Needed: the floor of a fan module's connector tail, 100,000 a year. Distances run back from the fan's outlet face, heights up from this piece's underside.

- It hangs between two steel ears, inner faces 38.4 mm apart, on one 3 mm rivet a side at 9.3, height 5.2. Behind the fan, a notch 1.3 mm high at height 7.5 on each side is free to stop it turning; the fan's face must not be touched.
- A loose circuit board, 25 mm wide, lies from 8.6 to 28 with its underside at 2.2. The connector on its rear edge stands on this piece's floor, with its underside at 1.
- A plastic cover drops on from above. Its two catches stand outward from 18.1 to 18.8 off centre, at 22.7 to 24.1, tops at height 6.8. The cover has room for side walls ahead of 14.5 and between 19.4 and 30.2, and its rear wall ends at 32.2.
- A small lead plug must come up between the fan's bracket, at 0.8, and the front edge.
- 50 N along the axis, either way.

The piece is a floor with four upright bits of wall, so one blank of 1 mm galvanised sheet from a progressive die does it, 38.4 mm wide to fit between the ears.

The front walls take the rivets in 3.1 mm holes. Each runs forward as a tongue 1.2 mm high that enters the 1.3 mm notch and stops 0.2 short of the fan. Without the tongues the tray could swing about its two rivets.

The rear walls are tabs from 19.5 to 30.1, which the cover straddles, so push and pull go into their edges and not into the catches. Each has a window at heights 3 to 7; the catch snaps in with 0.2 to spare at the top.

Two embossed standoffs 1.2 high lift the board to 2.2 without extra pieces. They stand in one line, at 17; the connector, resting on the floor, keeps the board from tipping. The floor runs back to 32.2, under the cover's rear wall. Its front edge starts at 3.6, which leaves 2.8 mm for the lead plug.

The part in CadQuery (millimetres):

```python
"""Tail tray.

y = 0 is the fan's inlet face, FAN_L ahead of its outlet face; z = 0 is the tray's underside.
RIVET_Z and SIDE_NOTCHES count from the fan's axis, which lies HALF above the underside.
"""

import cadquery as cq

HALF = 20  # half the width over the bracket's ears
T, BEND = 0.8, 0.7  # sheet and inside bend radius of the fan's bracket
THICK, THICK_BEND = 1, 0.8  # of this tray
ZONE = T + BEND
PLAY = 0.1
FAN_L = 28
SIDE_NOTCHES = (-12.5, 7)
SLEEVE = HALF - T  # half the tray's width outside
EAR_R = 2.5
RIVET_D = 3
RIVET_Y = 37.3
RIVET_Z = -14.8
TRAY_EAR_Y, TRAY_EAR_H, TAIL_Y = 42.2, 9.8, 60.2
TRAY_Y = 31.6  # the lead plug comes up between the bracket and this edge
TONGUE_H, TONGUE_Z = 1.2, SIDE_NOTCHES[0]  # tongues in the bracket's lower notches keep the tray from turning on its rivets
TAB_Y, TAB_H, HUMP, CATCH_Y, CATCH_Z = (47.5, 58.1), 7.7, 1, (50.4, 54.4), (3, 7)
STANDOFF_X, STANDOFF_Y, STANDOFF_H, STANDOFF_D = 9.8, 45, 1.2, 4.4


def span(x, y, z):
    """Box between three pairs of limits."""
    size = [b - a for a, b in (x, y, z)]
    return cq.Workplane("XY").box(*size, centered=False).translate((x[0], y[0], z[0]))


def outline(*corners):
    """Prism across the tray, its side view a polygon through corners (y, z) or (y, z, radius)."""
    prism = cq.Workplane("YZ").polyline([c[:2] for c in corners]).close().extrude(HALF, both=True)
    for y, z, radius in (c for c in corners if len(c) == 3):
        prism = prism.edges(cq.selectors.NearestToPointSelector((0, y, z))).fillet(radius)
    return prism


floor = SLEEVE - THICK - THICK_BEND
tip, shoulder, front = FAN_L + 2 * PLAY, FAN_L + ZONE, TRAY_Y
low, high = (HALF + TONGUE_Z + way * TONGUE_H / 2 for way in (-1, 1))

# bent sheet
inside = SLEEVE - THICK
channel = span((-SLEEVE, SLEEVE), (tip, TAB_Y[1]), (0, TRAY_EAR_H)).edges("|Y and <Z").fillet(THICK + THICK_BEND)
hollow = span((-inside, inside), (tip - 1, TAB_Y[1] + 1), (THICK, TRAY_EAR_H + 1)).edges("|Y and <Z").fillet(THICK_BEND)
channel = channel.cut(hollow)

# side view of front walls and tabs
tongue = [(shoulder, high), (tip, high, 0.3), (tip, low, 0.3), (front, low, T)]
ears = outline((front, 0), (TRAY_EAR_Y, 0), (TRAY_EAR_Y, TRAY_EAR_H, EAR_R), (shoulder, TRAY_EAR_H, T), *tongue)
a, b = TAB_Y
tabs = outline(
    (a, 0),
    (b, 0),
    (b, TAB_H, T / 2),
    (b - HUMP, TAB_H),
    (b - 2 * HUMP, TAB_H + HUMP, T),
    (a + 2 * HUMP, TAB_H + HUMP, T),
    (a + HUMP, TAB_H),
    (a, TAB_H, T / 2),
)
catch = span((-HALF, HALF), CATCH_Y, CATCH_Z).edges("|X").fillet(T / 2)
tabs = tabs.cut(catch)

# the floor runs on under the cover's rear wall
base = span((THICK - floor, floor - THICK), (front, TAIL_Y), (0, THICK)).edges("|Z").fillet(T)
tray = base.union(channel.intersect(ears)).union(channel.intersect(tabs))

# standoffs for the board
cone = cq.Solid.makeCone(STANDOFF_D / 2 + STANDOFF_H, STANDOFF_D / 2, STANDOFF_H)
standoffs = (
    cq.Workplane("XY")
    .pushPoints([(-STANDOFF_X, STANDOFF_Y), (STANDOFF_X, STANDOFF_Y)])
    .eachpoint(lambda loc: cone.moved(loc))
)
tray = tray.union(standoffs.translate((0, 0, THICK))).cut(standoffs)

# rivet holes through both front walls
rivets = (
    cq.Workplane("YZ")
    .center(RIVET_Y, HALF + RIVET_Z)
    .circle((RIVET_D + PLAY) / 2)
    .extrude(HALF, both=True)
)
result = tray.cut(rivets)
```
